- Carries a suction gripper at a distance below a robot's tool flange, so that the arm stays above neighbouring cartons.
- Datum: the tool flange's face, z = 0, with z toward the gripper.
- Robot side: ISO 9409-1-63-4-M6, with a Ø40 H7 recess, four M6 on Ø63 and a Ø6 pin.
- Gripper side: a plate at z = 184 with a Ø18 bore and four countersunk M5 screws on Ø32.
- Load: a 30 kg carton whose middle is at z = 430, with the arm in any attitude.
- Each gram here loads the robot's joints.
- 100 a year.

Held level, the carton bends the stem hardest just behind its flange: 30 x 9.81 x 0.418 = 123 N m. A Ø42 shank with a Ø25 bore has 6,360 mm³, so the stress is 19 MPa. 6061-T6 takes that many times over, which leaves the diameter to stiffness.

The bore saves weight where the material does least. It ends at z = 156, so 28 mm stays solid for the four M5 threads, 10 mm deep.

The flange is Ø76 x 10 mm. The shank starts at Ø46 and tapers to Ø42, which leaves 3.5 mm beside the M6 heads. Spigots of Ø40 and Ø18, each 4 mm long, centre the two joints, and a hole for the pin fixes the angle.

All of this is round about one axis, so it is turned from bar with the far end on a tailstock, then drilled at both ends.

The part in FreeCAD (millimetres):

```python
"""Stem."""

import math
import FreeCAD as App
import Part
from FreeCAD import Vector

PITCH = {3: 0.5, 4: 0.7, 5: 0.8, 6: 1, 8: 1.25, 10: 1.5, 12: 1.75, 18: 1, 9.73: 0.907}
CLEAR = {3: 3.4, 4: 4.5, 5: 5.5, 6: 6.6, 8: 9, 10: 11, 12: 13.5}
SLIP = 0.05  # play of a pilot, off the shaft
LEAD = 0.5  # lead-in chamfer
TOOL_D = 76
TOOL_PCD, TOOL_PILOT, TOOL_PIN = 63, 40, 6  # ISO 9409-1-63-4-M6
STEM_D, STEM_L, STEM_FLANGE, STEM_PCD, STEM_PILOT = 42, 184, 10, 32, 18
STEM_BORE = (25, 160)
Z = Vector(0, 0, 1)


def polar(r, angle, z=0):
    return Vector(r * math.cos(math.radians(angle)), r * math.sin(math.radians(angle)), z)


def circle_of(pcd, count, z, start=0):
    return [polar(pcd / 2, start + k * 360 / count, z) for k in range(count)]


def drill(spots, way, d, depth):
    """Cylinders to cut, one from each spot."""
    return [Part.makeCylinder(d / 2, depth, p, way) for p in spots]


def chamfered(points):
    """A lathe contour (diameter, z), or (diameter, z, chamfer), as points on the XZ plane with its chamfers cut."""
    plain, out = [Vector(p[0] / 2, 0, p[1]) for p in points], []
    for k, p in enumerate(points):
        if len(p) > 2:
            for side in (-1, 1):
                along = plain[(k + side) % len(plain)] - plain[k]
                along.normalize()
                out.append(plain[k] + along * p[2])
        else:
            out.append(plain[k])
    return out


def contour(points):
    """The half section of a round piece about Z."""
    corners = chamfered(points)
    return Part.Face(Part.makePolygon(corners + corners[:1]))


def stem_contour():
    """z = 0 lies on the tool flange."""
    return [(0, -4), (TOOL_PILOT - SLIP, -4, LEAD), (TOOL_PILOT - SLIP, 0), (TOOL_D, 0, LEAD), (TOOL_D, STEM_FLANGE, LEAD), (STEM_D + 4, STEM_FLANGE), (STEM_D, STEM_FLANGE + 2),
            (STEM_D, STEM_L, LEAD), (STEM_PILOT - SLIP, STEM_L), (STEM_PILOT - SLIP, STEM_L + 4, LEAD), (0, STEM_L + 4)]


def stem_holes():
    pin = circle_of(TOOL_PCD, 1, 0)
    taps = circle_of(STEM_PCD, 4, STEM_L, 45)
    return (drill(circle_of(TOOL_PCD, 4, 0, 45), Z, CLEAR[6], STEM_FLANGE)
            # reamed, over a deeper drill
            + drill(pin, Z, TOOL_PIN + SLIP, TOOL_PIN + 1)
            + drill(pin, Z, 5.8, TOOL_PIN + 2)
            # tapped M5, over a deeper drill
            + drill(taps, -Z, 5, 10)
            + drill(taps, -Z, 4.2, 10 + 2.5 * PITCH[5])
            + drill([Z * -4], Z, *STEM_BORE))


def make_stem():
    stem = contour(stem_contour()).revolve(Vector(0, 0, 0), Z, 360)
    for hole in stem_holes():
        stem = stem.cut(hole)
    return stem


result = make_stem()
Part.show(result)
```
